In a robot's elbow, oil from the reducer must not run into the hollow arm. We need a wall between them, one for each of 300 robots a year.

The arm is aluminium and has a 152 mm bore, open from the reducer's side. It ends at a shoulder 3 mm wide. The reducer's back stands 14 mm from that shoulder.

A motor's pinion shaft passes through the middle at up to 3,150 rpm. It is fitted last, pinion first, from the dry side. Its running surface is 25 mm across, its teeth are smaller, and a 25 × 35 × 5 mm lip seal runs on it. The oil only splashes, without pressure. Nothing else bears on the wall.

With no load but splashing oil, a plain disc is enough. I turn it from 6061 bar, which expands at nearly the same rate as the arm, so the joint at its rim isn't worked as the elbow warms.

The disc is 151.84 mm across. That leaves 0.16 mm on the diameter for a bonding compound, which both holds it against the shoulder and seals it; no screws or O-ring are needed. It is 7 mm thick, so 7 mm stay free in front of the reducer.

The seal's seat is 35 mm across and 5 deep, and opens toward the oil. A 2 mm lip behind it is the stop for pressing the seal in, and holds it when the shaft is drawn out. The hole in that lip is 30 mm, 2.5 mm clear of the shaft all round.

The part in OpenSCAD (millimetres):

```openscad
// Oil baffle.

$fn = 192;

fit = 0.04;  // comes off a pilot's diameter
wide_fit = 0.12;  // the same, on pilots of 150 and more
lead_in = 0.6;

pilot = 152;
baffle_thick = 7;
a3_land = 25;
a3_seal = [a3_land, 35, 5];
baffle_r = (pilot - wide_fit - fit) / 2;
baffle_lip = baffle_thick - a3_seal[2];
baffle_hole_r = a3_land / 2 + 2.5;
seal_r = a3_seal[1] / 2;

// A turned profile with its outer corners chamfered; it runs anticlockwise in (radius, height).
module baffle_profile() {
    polygon([
        [baffle_hole_r, lead_in],
        [baffle_hole_r + lead_in, 0],
        [baffle_r - lead_in, 0],
        [baffle_r, lead_in],
        [baffle_r, baffle_thick - lead_in],
        [baffle_r - lead_in, baffle_thick],
        [seal_r + lead_in, baffle_thick],
        [seal_r, baffle_thick - lead_in],
        [seal_r, baffle_lip],
        [baffle_hole_r + lead_in, baffle_lip],
        [baffle_hole_r, baffle_lip - lead_in]
    ]);
}

module baffle() {
    rotate_extrude() baffle_profile();
}

baffle();
```
